A rebar bender of up to 20 kg needs a front carrying handle that reaches over its round neck, about 61 mm in diameter there, and also catches the tool if it rolls on the floor 63 mm below the neck's axis. It is welded to the ends of a steel angle, 140 mm long and centred under the neck, whose upright leg spans 34 to 59 mm below the axis. Reckon with a 300 N pull at the top, gloved hands, rain and knocks, and 3,000 pieces a year.

One bent tube gives a round grip and both legs without a joint. I use S235 tube of 18 x 1.5 mm, which bends and welds easily, and powder coat it after welding.

The legs stand 158 mm apart between centres, so the 140 mm angle just fits between them. Two bends of 30 mm radius leave a straight grip of 98 mm, enough for a hand. Treated as a simple beam over the full width, the top sees 300 x 158 / 4 = 11.9 N m, or 40 MPa in the tube.

The legs end 58 mm below the axis. With bought end plugs, whose heads are 2 mm thick, they stay 3 mm off the floor, so they don't rock the tool but stop it from rolling over. The top's centreline lies 80 mm above the axis, which leaves about 41 mm over the neck for fingers. A finger in a thick work glove takes about 30 mm, and a top at 62.5 mm would leave it only about 23 mm. With the higher top the tool stands 63 + 80 + 9 = 152 mm high instead of the specified 135 mm, so I ask the lead engineer to change that figure to 152 mm.

The model, in CadQuery:

```python
"""Loop handle. Bent tube; its legs keep the tool from rolling over. Origin on the tool's axis."""

import cadquery as cq

TUBE_D, TUBE_WALL, HANDLE_W, HANDLE_TOP, HANDLE_BOTTOM, HANDLE_R = 18, 1.5, 158, 80, -60, 30  # the top clears a gloved hand
TUBE_PLUG_H = 2

half, low = HANDLE_W / 2, HANDLE_BOTTOM + TUBE_PLUG_H
path = (
    cq.Workplane("YZ")
    .moveTo(-half, low)
    .lineTo(-half, HANDLE_TOP - HANDLE_R)
    .tangentArcPoint((HANDLE_R, HANDLE_R))
    .lineTo(half - HANDLE_R, HANDLE_TOP)
    .tangentArcPoint((HANDLE_R, -HANDLE_R))
    .lineTo(half, low)
)
handle = (
    cq.Workplane("XY", origin=(0, -half, low))
    .circle(TUBE_D / 2)
    .circle(TUBE_D / 2 - TUBE_WALL)
    .sweep(path)
)

result = handle
```
